This hub turns the rear wheel module of an underwater crawler: torque comes in from a strain wave cup above and leaves into a beam below. Rated 78 N·m, peak 218. Heights in mm up from the beam's face:

- Beam: 16 mm centring bore, six M6 on a 34 circle, two 5 mm pins opposite each other on a 40 circle, placed within 0.02.
- Seal sleeve, bore 49, from 0 to 13.2. Sea water reaches its lower end and must not creep up inside it.
- Crossed roller bearing 50 × 80 × 13, from 13.2 to 26.2. The beam's screws must clamp its inner ring through the sleeve.
- Cup on a 0.15 shim, hub face at 30.05: bore 26, eight M5 on a 40 circle.
- Motor shaft's bearing, 13 outside and 5 wide, upper face at 36.7, with 0.8 below it for a spring washer.

Five a year.

Every seat here shares one axis, so the hub is turned from 316 bar and the bearing journal is ground to 50.012 for a light press. A 58 mm collar above the journal is the bearing's shoulder.

The lower face stands back 0.15 from the sleeve's end. The beam therefore bears on the sleeve, and its screws squeeze sleeve and inner ring against the collar. Were the faces flush, the ring could stay loose.

An O-ring groove in the 49 mm neck closes the path inside the sleeve. It sits above the full-width part of the pin holes, which would otherwise leave a thin wall under it.

The two pins alone carry the rated torque at 78 / (2 × 0.02) = 1,950 N each; at peak the screws' grip has to share. All screw holes are blind, with 4 mm of metal between the upper and lower rows, so no thread leads water into the drive.

The part in CadQuery (millimetres):

```python
"""Steering hub. z points up to the cup; z = 0 lies 54 above the beam's face, which is at z = -54."""

from math import cos, radians, sin, tan
import cadquery as cq

FIT = 0.04  # play of a spigot or slip fit, off the shaft
PRESS = 0.012
LEAD = 0.5  # lead-in chamfer
NIP = 0.15  # by so much a flange stands off its seat, so that its screws squeeze a bearing's ring
PITCH = {3: 0.5, 4: 0.7, 5: 0.8, 6: 1, 8: 1.25, 10: 1.5, 12: 1.75}
DOWEL_D, DOWEL_SUNK, DOWEL_PCD, DOWEL_ANGLES = 5, 7, 40, (90, 270)  # ISO 2338
SEAL_GROOVE_WIDE, SEAL_GROOVE_DEEP = 2.7, 1.6  # radial O-ring
BEARING_686_OD, BEARING_686_WIDE = 13, 5
ROLLER_BEARING_D, ROLLER_BEARING_WIDE = 50, 13
GEAR_LOW, GEAR_BORE, GEAR_BOSS_PCD = -23.8, 26, 40  # strain wave set
CUP_SCREWS = 8
SHIM = 0.15  # diamond-coated friction shim under each cup, which trebles the grip of its screws
WAVE_ROOM = 0.8  # under the floating pilot bearing, against play
PILOT_TOP = -17.3  # end of the output shaft inside the cup
ROLLER_TOP = -27.8
ROLLER_LOW = ROLLER_TOP - ROLLER_BEARING_WIDE
HUB_END = -54
HUB_PCD = 34
HUB_PILOT = 16
HUB_NECK_D = 49  # under the seal's sleeve


def polar(r, angle):
    return r * cos(radians(angle)), r * sin(radians(angle))


def turned(*corners):
    """A turned solid from the corners of its half section: (diameter, z) or (diameter, z, chamfer)."""
    points = [cq.Vector(c[0] / 2, c[1]) for c in corners]
    outline = []
    for k, corner in enumerate(corners):
        here = points[k]
        if len(corner) == 2:
            outline.append(here)
        else:
            outline += [here + (other - here).normalized() * corner[2] for other in (points[k - 1], points[(k + 1) % len(points)])]
    return cq.Workplane("XZ").polyline(outline).close().revolve(360, (0, 0, 0), (0, 1, 0))


def groove(d, root_d, start, end):
    """The four corners of a groove, for turned."""
    return (d, start), (root_d, start), (root_d, end), (d, end)


def drill_point(d, depth):
    return (d, -depth), (0, -depth - d / 2 / tan(radians(59)))


def tapped_hole(thread, grip):
    """Blind, for a screw that goes `grip` deep: tapped 1.5 pitches further, drilled 2 more."""
    pitch = PITCH[thread]
    core, tapped = round(thread - pitch + 0.01, 1), round(grip + 1.5 * pitch + 0.04, 1)
    return turned((0, 0), (thread, 0), (thread, -tapped), (core, -tapped), *drill_point(core, tapped + 2 * pitch)).val()


def dowel_hole(deep=DOWEL_SUNK):
    """Blind, reamed `deep`."""
    core = DOWEL_D - 0.2
    return turned((0, 0), (DOWEL_D, 0), (DOWEL_D, -deep), (core, -deep), *drill_point(core, deep + 0.5)).val()


CUP_SEAT = GEAR_LOW - SHIM
JOURNAL_50 = ROLLER_BEARING_D + PRESS
HUB_RING_Z = ROLLER_LOW - 3.5

# The end of an output shaft: it centres the cup and holds the rotor's small bearing.
pilot, seat, floor = GEAR_BORE - FIT / 2, BEARING_686_OD, PILOT_TOP - BEARING_686_WIDE - WAVE_ROOM
cup_end = [(pilot, CUP_SEAT), (pilot, PILOT_TOP, 0.3), (seat, PILOT_TOP, 0.3), (seat, floor), (10, floor), (10, floor - 1), (0, floor - 1)]

d, neck, collar, half, face = JOURNAL_50, HUB_NECK_D - FIT, ROLLER_BEARING_D + 8, SEAL_GROOVE_WIDE / 2, HUB_END + NIP
hub = turned((0, HUB_END - 4), (HUB_PILOT - FIT, HUB_END - 4, LEAD), (HUB_PILOT - FIT, face), (neck, face, LEAD),
             *groove(neck, HUB_NECK_D - 2 * SEAL_GROOVE_DEEP, HUB_RING_Z - half, HUB_RING_Z + half),
             (neck, ROLLER_LOW + LEAD), (d, ROLLER_LOW + 2 * LEAD), (d, ROLLER_TOP), (collar, ROLLER_TOP),
             (collar, CUP_SEAT, 2.5), *cup_end)

cup_screw, hub_screw, dowel = tapped_hole(5, 6.2), tapped_hole(6, 10.5), dowel_hole(DOWEL_SUNK - NIP)
top = cq.Plane(origin=(0, 0, CUP_SEAT), xDir=(1, 0, 0), normal=(0, 0, 1))
bottom = cq.Plane(origin=(0, 0, face), xDir=(1, 0, 0), normal=(0, 0, -1))

hub = (
    hub
    .cut(cq.Workplane(top).polarArray(GEAR_BOSS_PCD / 2, 0, 360, CUP_SCREWS)
         .eachpoint(lambda place: cup_screw.moved(place), True))
    .cut(cq.Workplane(bottom).polarArray(HUB_PCD / 2, 0, 360, 6)
         .eachpoint(lambda place: hub_screw.moved(place), True))
    .cut(cq.Workplane(bottom).pushPoints([polar(DOWEL_PCD / 2, a) for a in DOWEL_ANGLES])
         .eachpoint(lambda place: dowel.moved(place), True))
)

result = hub
```
